- Shelf support on the side wall of a vacuum oven chamber: three pairs, so that two shelves can sit at any of three levels.
- The chamber is 312 mm wide and 455 mm deep inside. The supporting faces lie 126 and 12 mm below its axis and 102 mm above it.
- Shelf: 2 mm sheet, 305 mm wide and 425 mm deep, pushed in until it meets the back wall. Its front and rear lips are 274 mm wide, hang 12 mm below the sheet and pass between the runners.
- Each shelf carries 50 N. Drawn out 300 mm, it presses about 43 N on each runner's front end and pushes each up with about 18 N at the shelf's rear edge. It must not tip out.
- Gas ports in the right wall have rims that reach down to 105 mm below the axis.
- Up to 200 °C, 1 mbar, water vapour; wiped with alcohol.
- The shelves take part of their heat from here.
- 2,400 a year.

A plain angle would carry the shelf but let it tip when drawn out. I use a channel with its open side toward the shelf, laser cut and folded from 1.5 mm 304. The lower flange carries, and the upper one holds the shelf's rear edge down. It leaves 15 mm above the sheet, so a shelf drawn halfway droops about 4°.

- The flanges reach 13 mm from the wall. That leaves 286 mm between a pair, 6 mm a side beyond the shelf's lips, and the sheet bears on 9.5 mm at each edge.
- The channel is 20 mm high overall. At the lowest level its top stays 2.5 mm under the gas ports' rims.
- A length of 420 mm supports the shelf almost from edge to edge.
- The flat back lies on the heated wall and is stitch welded there, which also brings heat to the shelf.
- The section is symmetrical, so one piece fits both walls. 304 needs no coating in the vapour.

CAD program (build123d, mm):

```python
"""Runner. A channel, whose upper flange keeps a drawn shelf from tipping.

Drawn lying on its back: z = 0 is the face on the chamber's wall, z points toward the shelf,
x is the height in the oven and y runs from front to back, both from the runner's middle."""

from build123d import *

PANEL = 1.5
RUNNER = 13
RUNNER_H = 20
RUNNER_L = 420
CUT = Mode.SUBTRACT


def channel(w, h, t, r=None):
    """Section of a sheet with two legs bent up at the inner radius r, one thickness if not given."""
    r = r or t
    with BuildSketch() as s:
        with Locations((0, h)):
            RectangleRounded(w, 2 * h, r + t)
            RectangleRounded(w - 2 * t, 2 * (h - t), r, mode=CUT)
        Rectangle(w, 2 * h, mode=Mode.INTERSECT)
    return s.sketch


with BuildPart() as p:
    with BuildSketch(Plane.XZ):
        add(channel(RUNNER_H, RUNNER, PANEL))
    extrude(amount=RUNNER_L / 2, both=True)

result = p.part
```
